Lower half of a drone's slide-in battery pack. Datum: mid-plane (+x is the drone's left), bay mouth (ahead is into the drone), bay floor.

- The lid meets it 8.6 mm above the floor and is joined permanently. Outside the bay the lid is 45 mm wide and ends 13.5 behind the mouth.
- Contents: two stacked cells, each 30 x 65 x 7.4 mm, 66 g together, front ends 67.5 ahead; an upright board, 28 wide and 1.0 thick, front face 5.7 behind the mouth.
- Bay: ducts leave x = ±16.8 free from 34 to 23 ahead. Behind them the walls are at x = ±20.3, each with a notch 1 mm deep whose rear edge is 1.5 ahead.
- Rails at 45° rise outward from x = ±14.6 at the floor; upside down the pack must not go in.
- Release by finger and thumb, under 6 N each.
- At the rear, on the lid's joint: a 5.3 mm button hole at x = 7.5 and four 1.7 mm lamp holes at 3 mm pitch round x = -5.5.
- Drops happen. 100,000 a year.

PC-ABS is tough enough to protect the cells and springy enough for the latches to be part of the case. The walls are 1.0 mm and the tub is 33 mm wide, which clears the ducts by 0.3 mm.

The two lower edges are bevelled by 2 mm to ride on the rails, and the nose tapers to find the bay.

Each latch is an arm 2.0 mm thick that starts behind the ducts and runs aft in the space beside the tub. Its barb overlaps the notch by about 0.8 mm. Pressing the ribbed pad, some 20 mm from the root, frees it with about 4 N. The root has 0.5 mm radii, because it bends at every change of pack.

A rib behind the lower cell stops it from sliding aft. It ends 2.9 mm below the upper cell, so that one must be glued to the lower, and the lower to the tub's floor; otherwise a drop can throw 33 g against the board. Slotted ribs hold the board upright. Button and lamp holes are half in this piece and half in the lid, so they need no slide in the mould.

CAD program (CadQuery, mm):

```python
"""Pack case, placed as in the drone: -y is ahead, z up; the bay's mouth is at y = 44 and its floor at z = 19.6."""

import math
import cadquery as cq

WALL = 1.0
FINE_DRAFT = 0.6
CORNER_R = 0.5  # inside corners between walls, and at the latches' roots
TAIL_SEAM = 44.0
TAIL_CORNER = (22.6, 49.6)
TAIL_BACK = (14.5, 57.5)
BOARD_T = 1.0
PACK_X, PACK_FRONT, PACK_Z, PACK_SEAM = 16.5, -26.4, (19.7, 38.4), 28.2
PACK_NOSE, PACK_KEY = (1.5, 2.6), 2.0  # taper of its nose; bevel of its two lower edges, with which it enters one way up only
CELL, CELLS_FRONT = (30.0, 65.0, 7.4), -23.5  # 2.0 are free above the two, for them to swell by 13.5 %
PACK_BOARD = (28.0, 24.4)
PACK_BOARD_Y = 49.7
LATCH_ROOT, LATCH_X, LATCH_CATCH, LATCH_BARB, LATCH_PAD = 27.0, (18.05, 20.05), 42.1, 1.1, (45.0, 49.2, 22.7)  # 4 N on each pad
BUTTON_X, LAMPS_X, LAMP_PITCH = 7.5, -5.5, 3.0


def tan(angle):
    return math.tan(math.radians(angle))


def rectangle(x0, x1, y0, y1):
    return [(x0, y0), (x1, y0), (x1, y1), (x0, y1)]


def drawn(points, root, tip, lean=FINE_DRAFT):
    """The counterclockwise outline at z = root, drawn to z = tip, narrowing by its draft."""
    inset = abs(tip - root) * tan(lean)
    start = [cq.Vector(x, y, root) for x, y in points]
    end = []
    for i, p in enumerate(start):
        u = (p - start[i - 1]).normalized()
        v = (start[(i + 1) % len(start)] - p).normalized()
        k = inset / (1 + u.dot(v))
        end.append(cq.Vector(p.x - k * (u.y + v.y), p.y + k * (u.x + v.x), tip))
    loops = [start, end] + [[start[i - 1], start[i], end[i], end[i - 1]] for i in range(len(start))]
    faces = [cq.Face.makeFromWires(cq.Wire.makePolygon(loop, close=True)) for loop in loops]
    return cq.Workplane(obj=cq.Solid.makeSolid(cq.Shell.makeShell(faces)))


def pair(shape):
    return shape.mirror("YZ", union=True)


def pack_ports(y0=54, y1=59):
    """Holes of button and lamps, half in each half of the case."""
    plane = cq.Workplane("XZ", origin=(0, y0, PACK_SEAM))
    button = plane.center(BUTTON_X, 0).circle(5.3 / 2).extrude(y0 - y1)
    lamps = [(LAMPS_X + (k - 1.5) * LAMP_PITCH, 0) for k in range(4)]
    return button.union(cq.Workplane("XZ", origin=(0, y0, PACK_SEAM)).pushPoints(lamps).circle(1.7 / 2).extrude(y0 - y1))


def board_slot(root, tip):
    x = PACK_BOARD[0] / 2
    rib = drawn(rectangle(x - 1.0, PACK_X - 0.4, PACK_BOARD_Y - 1.1, PACK_BOARD_Y + BOARD_T + 1.1), root, tip)
    return pair(rib.cut(drawn(rectangle(0, x + 0.15, PACK_BOARD_Y - 0.12, PACK_BOARD_Y + BOARD_T + 0.12), tip, root)))


def nose_flanks(inset):
    """What the taper of the pack's nose takes off its two sides; the facets are wider above."""
    less, long = PACK_NOSE
    out = cq.Vector(long, -less, 0).normalized()
    plane = cq.Plane((PACK_X - less, PACK_FRONT, PACK_SEAM), (less, long, 0), out - cq.Vector(0, 0, tan(FINE_DRAFT)))
    return pair(cq.Workplane(plane).workplane(offset=-inset).rect(20, 40).extrude(5))


def nose_slope(inset):
    """What the taper of the pack's nose takes off below."""
    less, long = PACK_NOSE
    plane = cq.Plane((0, PACK_FRONT, PACK_Z[0] + less), (1, 0, 0), (0, -less, -long))
    return cq.Workplane(plane).workplane(offset=-inset).rect(50, 20).extrude(5)


def pack_bevels(inset):
    x, z = PACK_X - PACK_KEY - inset * math.sqrt(2), PACK_Z[0]
    y0, y1 = PACK_FRONT - 1, TAIL_SEAM + 1 + inset
    return pair(
        cq.Workplane("XZ", origin=(0, y1, 0))
        .polyline([(x - 1, z - 1), (x + 6, z + 6), (x + 6, z - 1)])
        .close()
        .extrude(y1 - y0)
    )


def pack_tub(inset=0.0):
    half = [(PACK_X, PACK_FRONT), (PACK_X, TAIL_CORNER[1] + 0.1), (TAIL_CORNER[0] - 0.3, TAIL_CORNER[1] + 0.1), (TAIL_CORNER[0] - 0.8, TAIL_CORNER[1] + 1.05), TAIL_BACK]
    if inset:
        half = [(PACK_X - inset, PACK_FRONT + inset), (PACK_X - inset, TAIL_CORNER[1] + 0.1 + inset), (TAIL_CORNER[0] - 2.6, TAIL_CORNER[1] + 0.1 + inset), (TAIL_BACK[0] - inset / 2, TAIL_BACK[1] - inset)]
    tub = drawn([*half, *[(-x, y) for x, y in half[::-1]]], PACK_SEAM, PACK_Z[0] + inset)
    return tub.cut(nose_flanks(inset)).cut(nose_slope(inset)).cut(pack_bevels(inset))


def at_tail_root(edge, inset=0.0):
    """Whether it is the upright edge where the side wall turns out to the tail."""
    c = edge.Center()
    return abs(abs(c.x) - (PACK_X - inset)) < 0.2 and abs(c.y - (TAIL_CORNER[1] + 0.1 + inset)) < 0.2


def at_bevel_end(edge):
    """Whether it is the slanting edge where a bevel ends."""
    box = edge.BoundingBox()
    return box.ylen < 0.01 and min(box.xlen, box.zlen) > 0.5


def at_latch_root(edge):
    """Whether it is an upright inside corner at a latch's root."""
    c = edge.Center()
    return abs(c.y - root) < 2.5 and low + 1 < c.z < PACK_SEAM - 1 and abs(c.x) < x0 + 0.4


(x0, x1), (y0, y1, x2), low, root = LATCH_X, LATCH_PAD, PACK_Z[0] + 2.6, LATCH_ROOT - CORNER_R

case = pack_tub().edges().filter(at_tail_root).fillet(CORNER_R)
cavity = (
    pack_tub(WALL)
    .edges()
    .filter(lambda e: e.Center().z < PACK_SEAM - 0.1 and not at_tail_root(e, WALL) and not at_bevel_end(e))
    .fillet(CORNER_R)
)
case = case.cut(cavity)

ribs = [p for k in range(3) for p in ((x2, y0 + 1.6 * k), (x2, y0 + 1.6 * k + 1.0), (x2 - 0.5, y0 + 1.6 * k + 1.05), (x2 - 0.5, y0 + 1.6 * k + 1.55))][:-2]
latch = [(PACK_X - 0.6, root - 2), (x1 - 1.2, root - 2), (x1, root), (x1, LATCH_CATCH - 3.4), (x1 + LATCH_BARB, LATCH_CATCH - 0.7), (x1 + LATCH_BARB, LATCH_CATCH),
         (x1, LATCH_CATCH), (x1, y0), *ribs, (x2 - 1.8, y1), (x2 - 1.8, y0 + 1.3), (x0, y0 + 1.3), (x0, root), (PACK_X - 0.6, root)]
case = case.union(pair(drawn(latch, PACK_SEAM - 0.2, low)))
case = case.edges().filter(at_latch_root).fillet(CORNER_R)

case = case.union(board_slot(PACK_Z[0] + 0.5, PACK_SEAM - 2))
case = case.union(drawn(rectangle(-6.5, 6.5, CELLS_FRONT + CELL[1] + 0.05, CELLS_FRONT + CELL[1] + 1.05), PACK_Z[0] + 0.5, PACK_SEAM - 3))  # behind the cells
case = case.cut(pack_ports())

result = case
```
